- Sets an ultrasonic parking sensor back behind an opening in the right half of a van's front bumper, looking straight ahead.
- Datum: the sensor's axis; x toward the van's right, z up.
- Opening corners: (-41, 28), (32, 28), (64, -36), (-41, -22).
- The bumper is 4 mm plastic. Its inside slopes back by about 27 from the opening's inner to its outer edge.
- Sensor: 18.4 across. Its holder, 30 across, bonds behind a 4 mm wall, and the membrane then lies flush with the front.
- The sensor needs 30° of clear view all round.
- Road spray, stones, pressure washing.
- 20 a year.

The bumper slopes, but the sensor must look straight ahead. So the pocket is a cup with a flat floor square to the van's travel and a rim cut to the bumper's inside. Each rim point has its own depth, which sintering in PA12 gives without a tool. It is painted like the bumper.

The floor is 4 mm thick because the sensor's holder is made for that, with a 19 mm hole. It lies about 26 behind the bumper's outer face on the sensor's axis. From there the nearest edge of the opening, 27 off the axis, is 27 ahead, or 29 with the elastic adhesive between cup and bumper, which is up to 2 thick, and still stands at about 32° from the membrane's rim, 9 off the axis ((27 - 9) / 29 = 0.62). With the floor 12 further back, the edge would stand at about 35° from the membrane's middle, but from its rim only at about 25° ((27 - 9) / 39 = 0.46), and miss the 30° view by about 5°.

Inside, the cup is 2 larger than the opening all round, so the bumper's cut edge hides the joint. The walls are 5 thick, and their front edge is the bonding face.

The bumper's edge also dams the cup: the lower wall falls toward the outer corner, and without a drain water and grit would stay there against the joint. So a 5 mm hole goes through the floor at (50, -33), less than 1 above the wall's lowest point.

The model, in CadQuery:

```python
"""Bumper pocket right, drawn where it sits in the van: the origin lies on the road under the front axle, x points to the van's left, -y ahead and z up. The sensor's axis is at x = -426, z = 434."""

import math
import cadquery as cq

X, Y, Z = cq.Vector(1, 0, 0), cq.Vector(0, 1, 0), cq.Vector(0, 0, 1)
HALF_WIDTH = 905
SKIN = 4
BOND = 0.15
NOSE_ROWS = [(150, -935), (700, -935), (1030, -922), (1200, -862), (1320, -805), (1860, -660), (2200, -570)]  # z, y of the centre line
CREASE_ROWS = [(150, 400), (900, 350), (1200, 380), (1850, 545), (2200, 620)]  # z, x of the crease
CREASE_SLOPES = [(150, 0.16), (900, 0.16), (1200, 0.24), (1850, 0.34), (2200, 0.34)]  # z, how steeply the cheek falls back from it
CORNER_ROWS = [(150, 340), (1050, 330), (1350, 240), (1850, 190), (2200, 180)]  # z, width of the round corner
NOSE_R, CORNER_LONG = 3500, 1.3
CHIN_ROWS = [(0, 427), (180, 427), (545, 358), (800, 262), (1000, 255)]  # x, z of the crease under which the skin tucks in
CHIN_SLOPE = 0.6
RECESS_TOP, RECESS_FOOT, RECESS_DEEP, PLATE_HALF = (369, 728), (535, 359), 26, 372  # the bumper's trapezoid and the number plate's seat
SEAT_DIP = (210, 80, 20)  # under the lidar shelf: half width, run, drop
BUMPER_CENTRE = [(420, 894), (569, 664), (552, 359), (507, 297), (380, 313)]  # x, z of the panel's left corners
POCKET = [(385, 462), (458, 462), (490, 398), (385, 412)]
POCKET_SONAR, SONAR_HOLE = (426, 434), 19
PRINT_WALL = 4
POCKET_FLOOR_Y = -850  # far enough forward for a clear view of 30 degrees from the membrane's rim
POCKET_DRAIN = (476, 401, 5)  # x, z, diameter; in the cup's lowest corner


def knee(t, half):
    """0 before the knee and t after it, rounded over half to each side."""
    return 0 if t <= -half else t if t >= half else (t + half) ** 2 / (4 * half)


def ramp(t, wide, half):
    """A bevel that rises from 0 to 1 over wide, with both its edges rounded."""
    return (knee(t, half) - knee(t - wide, half)) / wide


def through(rows, t, half=60):
    """Straight lines through rows, with rounded knees."""
    value, slope = rows[0][1], 0
    for k, ((t0, v0), (t1, v1)) in enumerate(zip(rows, rows[1:])):
        rate = (v1 - v0) / (t1 - t0)
        value, slope = value + (rate - slope) * (knee(t - t0, half) if k else t - t0), rate
    return value


def blend(a, b, ra, rb):
    """Distance outside two faces that an elliptic fillet joins."""
    u, v = 1 + a / ra, 1 + b / rb
    if u <= 0 or v <= 0:
        return a if u > v else b
    q = math.hypot(u, v)
    return (q - 1) * q / math.hypot(u / ra, v / rb)


def relief(x, z):
    """How far chin and recess stand out of the plain nose."""
    chin = through(CHIN_ROWS, x, 30)
    out = -CHIN_SLOPE * knee(chin - z, 12 + 25 * ramp(x - 600, 200, 50))
    (x0, z0), (x1, z1) = RECESS_TOP, RECESS_FOOT
    slant = ((x0 - x) * (z0 - z1) + (z0 - z) * (x1 - x0)) / math.hypot(x1 - x0, z0 - z1)
    seat = ramp(PLATE_HALF + 10 - x, 24, 10) * ramp(z0 - 18 - SEAT_DIP[2] * ramp(SEAT_DIP[0] - x, SEAT_DIP[1], 12) - z, 34, 10)
    return out - RECESS_DEEP * ramp(slant + 6, 30, 12) * ramp(z0 + 22 - z, 30, 12) * ramp(z - chin + 40, 45, 12) * (1 - 0.7 * seat)


def outside(x, y, z):
    """About how far a point lies outside the body, round the front bumper."""
    x = abs(x)
    nose = through(NOSE_ROWS, z) + x * x / (2 * NOSE_R) + through(CREASE_SLOPES, z) * knee(x - through(CREASE_ROWS, z), 22) - y
    corner = through(CORNER_ROWS, z)
    return blend(nose, x - HALF_WIDTH, CORNER_LONG * corner, corner) - relief(x, z)


def reach(start, way, t=0.0):
    """How far along a ray the body's surface lies."""
    (x, y, z), (i, j, k) = start.toTuple(), way.toTuple()
    rate, gap = 1, outside(x + t * i, y + t * j, z + t * k)
    for _ in range(60):
        if abs(gap) < 1e-5:
            break
        step = max(-80, min(80, -gap / rate))
        t, last = t + step, gap
        gap = outside(x + t * i, y + t * j, z + t * k)
        rate = max((gap - last) / step, 0.1)
    return t


def spot(start, way):
    return start + way * reach(start, way)


def front(x, z):
    return spot(cq.Vector(x, -450, z), Y * -1)


def normal(point):
    return cq.Vector(*(outside(*(point + d * 0.1).toTuple()) - outside(*(point - d * 0.1).toTuple()) for d in (X, Y, Z))).normalized()


def seam(a, b):
    """Points of the line on the body from a to b."""
    way, count = (normal(a) + normal(b)).toTuple(), max(3, round((b - a).Length / 45))
    most = max(map(abs, way))
    way = cq.Vector(*(0 if abs(d) < 0.01 and abs(w) < most else w for w, d in zip(way, (b - a).toTuple()))).normalized()
    return [spot(a + (b - a) * (k / count), way) for k in range(count + 1)]


def panel_face(corners, step, depth, margin=30, eye=800):
    """The body's surface round a symmetric front panel, at a depth under the outside: a loft through sections that lie step apart."""
    half = [front(x, z) for x, z in corners]
    loop = half + [cq.Vector(-p.x, p.y, p.z) for p in half[::-1]]
    points = [p for a, b in zip(loop, loop[1:] + loop[:1]) for p in seam(a, b)]
    ox, oy, oz = (round(sum(values) / len(points)) for values in zip(*(p.toTuple() for p in points)))

    seen = [((p.x - ox) * eye / (oy - p.y + eye), (p.z - oz) * eye / (oy - p.y + eye)) for p in points]
    spans = [(min(values) - margin, max(values) + margin) for values in zip(*seen)]
    us, vs = ([step * k for k in range(math.floor(a / step) - 1, math.ceil(b / step) + 2)] for a, b in spans)
    start, grid, t = cq.Vector(ox, oy + eye, oz), [], eye
    for v in vs:
        grid.append([])
        for u in us:
            way = cq.Vector(u, -eye, v).normalized()
            t = reach(start, way, t)
            grid[-1].append(start + way * t)

    sections = []
    for below, row, above in zip(grid, grid[1:], grid[2:]):
        inner = [
            p - (right - left).cross(up - down).normalized() * depth
            for left, p, right, down, up in zip(row, row[1:], row[2:], below[1:], above[1:])
        ]
        edge = cq.Edge.makeSpline(inner, parameters=list(range(len(inner))))
        sections.append(cq.Wire.assembleEdges([edge]))
    return cq.Solid.makeLoft(sections).Faces()[0]


def nose_prism(points, grow, floor_y):
    """An outline on the nose, grown all round and drawn forward from floor_y."""
    return (
        cq.Workplane("XZ", origin=(0, floor_y, 0))
        .polyline(points)
        .close()
        .offset2D(grow, "intersection")
        .extrude(300)
        .edges("|Y")
        .fillet(max(9 + grow / 2, 3))
    )


def cup(points, grow, floor_y, holes=()):
    """A printed cup that is bonded behind a window in the bumper's centre panel."""
    skin = panel_face(BUMPER_CENTRE, 12, SKIN).translate(cq.Vector(0, BOND, 0))
    blank = nose_prism(points, grow + PRINT_WALL + 1, floor_y + PRINT_WALL).val()
    outer = max(blank.split(skin).Solids(), key=lambda s: s.Center().y)
    body = cq.Workplane(obj=outer).cut(nose_prism(points, grow, floor_y))
    for x, z, d in holes:
        body = body.cut(cq.Workplane("XZ", origin=(x, floor_y + PRINT_WALL, z)).circle(d / 2).extrude(PRINT_WALL))
    return body


left = cup(POCKET, 2, POCKET_FLOOR_Y, ((*POCKET_SONAR, SONAR_HOLE), POCKET_DRAIN))

result = left.mirror("YZ")
```
